When a mower's tubular side guard is folded up, something on each of its two brackets has to stop it from falling on against the deck. The guard's leg is a 20 mm tube whose centre runs 11.6 mm from the bracket's face; it turns on a bolt, stands upright in its end position and may be pushed with 300 N at 240 mm above that bolt. The stop belongs on the deck side of the leg, 38 mm above the bolt, where a sheet wall leaves about 39 mm behind the tube; it is welded to the steel bracket, lives outdoors, and 1,200 are needed a year.

A short piece of round bar is enough: the leg's tube comes to rest across it, and it can be welded on at any angle of turn.

The push is shared by two stops: 300 N × 240 / 38 / 2 = 950 N each. With the tube's centre 11.6 mm from the bracket, that bends the stop with 11 Nm. A 12 mm bar has a modulus of 170 mm³, so the stress is 65 MPa, low for S235 beside a weld.

The length is 16 mm, which reaches 4 mm past the tube's centre line, so the tube can't slip off the end. At 12 mm across, the stop also leaves 27 mm to the sheet behind it.

It is sawn from bar, with no other work before welding. Bare S235 would rust outdoors, so bracket and stop are zinc-coated together after welding.

CAD program (OpenSCAD, mm):

```openscad
// Guard stop.

$fn = 96;

GUARD_STOP_D = 12;
GUARD_STOP_LONG = 16;

cylinder(d = GUARD_STOP_D, h = GUARD_STOP_LONG);
```
